This shaft turns the head of an underwater pan-and-tilt unit. Heights z run from the outer face of the fixed bearing housing, plus towards the head.
- Two PTFE rotary seals run on a 35 mm diameter at z -2.3 and -5.7.
- A bearing of 30 mm bore fills z -8.5 to -18.5, held from behind by an M30 x 0.75 nut 3.2 mm wide.
- A gear cup seats at z -22: 11 mm pilot, eight M4 x 10 screws on a 19.5 mm circle through 2.5 mm.
- The head's hub seats at z 6. Its 40 mm bore starts at z 1. Six M4 on a 28 mm circle enter by 6 mm; a 4 mm dowel stands midway between two. This joint must be watertight.
- An 8 mm tube is bonded in, 10 mm deep from z -24. A 15.8 mm wire liner fills z -9 to 5.8.
- Torque 35 N m peak; sea water at 2.1 MPa.
- 150 a year.

Sea, seals and torque all meet in this piece, so it is one turned bar of 316 with no joint under water. Plain 316 would score under the PTFE seals; the 35 mm land is therefore ground, hard chromed and polished to Ra 0.2.

The sea pushes inwards with 962 mm² x 2.1 MPa = 2.0 kN. The step from 35 to 30 mm passes that straight to the bearing, at about 12 MPa, so the nut doesn't carry it. A long chamfer on the step lets the land slide through the seals.

The head is 39.95 mm across, with a groove 2 mm wide, down to 37.7 mm diameter, for a 1.5 mm O-ring against the hub. Its M4 holes are blind, and 1.5 mm of metal stays between thread and land. The dowel hole is reamed for a press fit. Behind, an 8 mm bore takes the tube and widens to 16 mm for the liner, so wires pass through the middle.

CAD program (CadQuery, mm):

```python
"""Pan shaft."""

import math
import cadquery as cq

SLIP = 0.05
REGISTER = 0.02
EDGE = 0.3
LEAD_IN = (0.6, 1.6)
PITCH = {2: 0.4, 2.5: 0.45, 3: 0.5, 4: 0.7, 5: 0.8}  # ISO 261 coarse
GROOVE = {1.5: (1.15, 2.0), 2: (1.55, 2.7)}  # cord: depth, width, ISO 3601-2
THIN_CORD = 1.5
RELIEF = 2
PIN_GRIP = 0.02
REAM_STOCK = 0.2
REAM_SPARE = 0.7
OUTPUT_HOLES = (6, 28, 30)  # count, circle, start
OUTPUT_THREAD = 4
OUTPUT_GRIP = 6
PILOT_D = 16
OUTPUT_PIN_D, OUTPUT_PIN_AT, OUTPUT_PIN_IN = 4, (1, OUTPUT_HOLES[1], 0), 6  # ISO 2338 dowel, which clocks the head's hub
LAND_D = 35
ROLLER_ID = 30
ROLLER_FRONT = -8.5
ROLLER_REAR = -18.5
STEP = 0.5  # chamfer on the rear end of the nut's thread
NUT_PITCH = 0.75
SHAFT_END, CUP_PILOT_D, CUP_PILOT_L = -22, 11, 2
CUP_SCREWS = (8, 19.5, 0)  # count, circle, start
CUP_SCREW_D, CUP_SCREW_L = 4, 10
CUP_BOSS_T = 2.5
RETURN_SEAT_D = 8
PAN_HEAD_D, PAN_HEAD_REAR, PAN_HEAD_GROOVE, PAN_HEAD_FRONT, PAN_HOLLOW = 40, 0.5, 4, 6, -9


def turned(*corners):
    """Round piece from its half section. A corner is (diameter, z), or (diameter, z, chamfer)."""
    points = []
    for before, (d, z, *cut), after in zip(corners[-1:] + corners, corners, corners[1:] + corners[:1]):
        if not cut:
            points.append((d / 2, z))
            continue
        across, along = cut[0] if isinstance(cut[0], tuple) else (cut[0], cut[0])
        for other in (before, after):
            dx, dz = (other[0] - d) / 2, other[1] - z
            length = math.hypot(dx, dz)
            points.append((d / 2 + dx / length * across, z + dz / length * along))
    return cq.Workplane("XZ").polyline(points).close().revolve(360, (0, 0), (0, 1))


def band(inner, outer, z0, z1):
    """Plain ring."""
    return turned((inner, z0), (outer, z0), (outer, z1), (inner, z1))


def ring_groove(bore, z, cord):
    """Groove for an O-ring about z, on a spigot that enters that bore."""
    depth, width = GROOVE[cord]
    return band(bore - 2 * depth, bore, z - width / 2, z + width / 2)


def axial(pattern, z, rear=False):
    """Places on a bolt circle; their z points out of the face."""
    count, circle, start = pattern
    face = cq.Plane(origin=(0, 0, z), xDir=(1, 0, 0), normal=(0, 0, -1 if rear else 1))
    return cq.Workplane(face).polarArray(circle / 2, start, 360, count)


def thread_depths(d, grip):
    """Depth of thread and of drill for a screw that goes in by grip."""
    return round(grip + 1.6 * PITCH[d], 1), round(grip + 3.3 * PITCH[d], 1)


def drilled(body, places, d, depth):
    return body.cut(places.circle(d / 2).extrude(-depth))


def tapped(body, places, d, grip):
    thread, core = thread_depths(d, grip)
    body = drilled(body, places, d, thread)
    return drilled(body, places, d - PITCH[d], core)


def reamed(body, places, d, depth):
    body = drilled(body, places, d, depth)
    return drilled(body, places, round(d - REAM_STOCK, 1), depth + REAM_SPARE)


CUP_BITE = CUP_SCREW_L - CUP_BOSS_T


def shaft_tail(shoulder):
    """Corners of an output shaft from under its flange, over seal land, bearing seat and thread, to the flexspline's pilot."""
    end = SHAFT_END - CUP_PILOT_L
    return [(LAND_D, shoulder), (LAND_D, ROLLER_FRONT, LEAD_IN), (ROLLER_ID, ROLLER_FRONT), (ROLLER_ID, SHAFT_END, STEP), (CUP_PILOT_D - REGISTER, SHAFT_END),
            (CUP_PILOT_D - REGISTER, end, EDGE), (RETURN_SEAT_D, end, EDGE)]


def shaft_features(body, face):
    body = body.cut(band(ROLLER_ID - 1.6 * NUT_PITCH, ROLLER_ID, ROLLER_REAR, ROLLER_REAR + RELIEF))
    body = tapped(body, axial(CUP_SCREWS, SHAFT_END, rear=True), CUP_SCREW_D, CUP_BITE)
    return tapped(body, axial(OUTPUT_HOLES, face), OUTPUT_THREAD, OUTPUT_GRIP)


shaft = turned((RETURN_SEAT_D, PAN_HOLLOW, EDGE), (PILOT_D, PAN_HOLLOW), (PILOT_D, PAN_HEAD_FRONT, EDGE), (PAN_HEAD_D - SLIP, PAN_HEAD_FRONT, EDGE), (PAN_HEAD_D - SLIP, PAN_HEAD_REAR), *shaft_tail(PAN_HEAD_REAR))
shaft = shaft.cut(ring_groove(PAN_HEAD_D, PAN_HEAD_GROOVE, THIN_CORD))
shaft = shaft_features(shaft, PAN_HEAD_FRONT)
shaft = reamed(shaft, axial(OUTPUT_PIN_AT, PAN_HEAD_FRONT), OUTPUT_PIN_D - PIN_GRIP, OUTPUT_PIN_IN)

result = shaft
```
